A toy quadcopter's body is bead foam, and its raised hump needs a smooth, wipeable skin that takes scuffs when the craft rolls over. The hump's half width (taken 89 mm above the floor) and crest height are 18 and 116 mm at y = −118 mm, 55.5 and 127 mm at y = 0, and 21 and 110 mm at y = +120 mm, in smooth curves between. A groove, about 14 mm wide at y = +110 mm and wider behind, runs from there along its crest to the tail and has to stay open. Propeller tips pass about 7.5 mm from the hump's flanks near y = +115 mm. On each side two foam guard rings run into the flanks, about 20 to 40 mm ahead of and behind y = 0; their tops are 96 mm above the floor, and the skin has to end above them. The skin is fixed to the foam for good and should add very little mass; 60,000 a year.

With blade tips 7.5 mm away and mass counting, a skin is all there is room for. PVC sheet drawn down over a raised tool gives the whole double curve in one step, from a cheap tool.

The finished skin is 0.45 mm thick, so that its edge stays firm while a router trims it. The sheet thins as it is drawn: at y = 0, a base 111 mm wide at the tool's foot, 89 mm above the floor, becomes about 150 mm of skin, so the sheet starts at about 0.45 × 150 / 111 = 0.6 mm. The steep flanks at both ends come out thinner: at the tail a base of 41 mm becomes about 70 mm of skin, near 0.35 mm thick, and at the nose 36 mm becomes about 72 mm, near 0.3 mm thick. The nose's edge is the first to try under the router. Its inside is the hump's own form grown by 0.1 mm, which is the room for glue. The skin's outside therefore stands 0.55 mm off the foam and leaves about 7 mm to the blades.

It runs from y = −118 to +125 mm. The trim line is one smooth curve along the flanks, highest near the middle at about 107 mm above the floor, where it passes over the guard rings, and falling to about 90 mm at the tail. At the tail a round-ended slot, 14 mm wide, starts at y = +107 mm, 3 mm ahead of the groove; its edges overhang the groove by about 1 mm.

The model, in CadQuery:

```python
"""Canopy."""

import math
import cadquery as cq

HULL_PARTING = 89
FOAM_DRAFT = 1.5
BELLY_EDGE = 3
ARCH_Z = 82.5
HUMP = ((-136, 17.2, 111.6, 0.3), (-118, 18.2, 115.6, 0.15), (-100, 21.5, 119, 0), (-84, 27.5, 121.5, -0.1),
        (-66, 37.5, 123.8, -0.15), (-46, 47.5, 125.6, -0.15), (-23, 53.6, 126.7, -0.08), (0, 55.5, 127, 0),
        (23, 53.8, 126.2, 0), (46, 48.2, 123.8, 0), (66, 38.5, 120.4, 0.08), (84, 29, 117, 0.25),
        (100, 23.6, 114, 0.5), (120, 20.6, 110.2, 0.8), (140, 19.8, 106.2, 0.95))
CANOPY_T, CANOPY_GLUE = 0.45, 0.1
CANOPY_NOSE, CANOPY_TAIL = -118, 125
CANOPY_EDGE = ((-125, 99.5), (-95, 103), (-55, 106), (-5, 106.5), (30, 102.5), (70, 95.5), (105, 91.3), (130, 90))    # y, z
CANOPY_NOTCH_Y, CANOPY_NOTCH_W = 107, 14


def tan(degrees):
    return math.tan(math.radians(degrees))


def foam_section(y, w, bottom, top, full, edge):
    """An upright section of half width w at y: a crown above the parting; drafted sides and round edges below it."""
    parting = HULL_PARTING
    h = top - parting
    shoulder, crest = (0.8 + 0.3 * full) * h, (0.4 + 0.5 * full) * w
    crown = [(w, parting), (w - shoulder * tan(FOAM_DRAFT), parting + shoulder), (crest, parting + 1.6 * h - shoulder / 2)]
    edge = min(edge, 0.76 * w, parting - bottom - 1)
    foot, bulge = w - (parting - bottom - edge) * tan(FOAM_DRAFT), edge * (1 - math.sqrt(0.5))
    return (
        cq.Workplane("XZ", origin=(0, y, 0))
        .bezier(crown + [(-s, z) for s, z in crown[::-1]])
        .lineTo(-foot, bottom + edge)
        .threePointArc((bulge - foot, bottom + bulge), (edge - foot, bottom))
        .lineTo(foot - edge, bottom)
        .threePointArc((foot - bulge, bottom + bulge), (foot, bottom + edge))
        .close()
        .val()
    )


def hump_at(y):
    """Half width, top and fullness of the hump at y, on a smooth curve through the table."""
    k = max(i for i, row in enumerate(HUMP[:-1]) if row[0] <= y or i == 0)
    a, b = HUMP[k], HUMP[k + 1]
    before, after = HUMP[max(k - 1, 0)], HUMP[min(k + 2, len(HUMP) - 1)]
    step = b[0] - a[0]
    t = (y - a[0]) / step
    return [(1 + 2 * t) * (1 - t) ** 2 * a[i] + t * t * (3 - 2 * t) * b[i]
            + step * t * (1 - t) * ((1 - t) * (b[i] - before[i]) / (b[0] - before[0]) - t * (after[i] - a[i]) / (after[0] - a[0])) for i in (1, 2, 3)]


def hump_section(y, bottom, edge, grown=0):
    w, top, full = hump_at(y)
    return foam_section(y, w + grown, bottom, top + grown, full, edge)


def canopy_form(grown, first=CANOPY_NOSE - 6, last=CANOPY_TAIL + 7):
    """The hump's surface, so much larger all round."""
    sections = [hump_section(first + (last - first) * k / 22, ARCH_Z - 4 - grown, BELLY_EDGE, grown) for k in range(23)]
    return cq.Workplane(obj=cq.Solid.makeLoft(sections))


def make_canopy():
    outline = (
        cq.Workplane("YZ", origin=(-70, 0, 0))
        .spline(CANOPY_EDGE)
        .lineTo(CANOPY_EDGE[-1][0], 140)
        .lineTo(CANOPY_EDGE[0][0], 140)
        .close()
        .extrude(140)
    )
    length = cq.Workplane("XY", origin=(0, (CANOPY_NOSE + CANOPY_TAIL) / 2, 110)).box(150, CANOPY_TAIL - CANOPY_NOSE, 70)
    notch = (
        cq.Workplane("XY", origin=(0, CANOPY_NOTCH_Y + 20, HULL_PARTING))
        .slot2D(40, CANOPY_NOTCH_W, 90)
        .extrude(40)
    )
    return (
        canopy_form(CANOPY_GLUE + CANOPY_T)
        .intersect(outline.intersect(length))
        .cut(canopy_form(CANOPY_GLUE))
        .cut(notch)
    )


result = make_canopy()
```
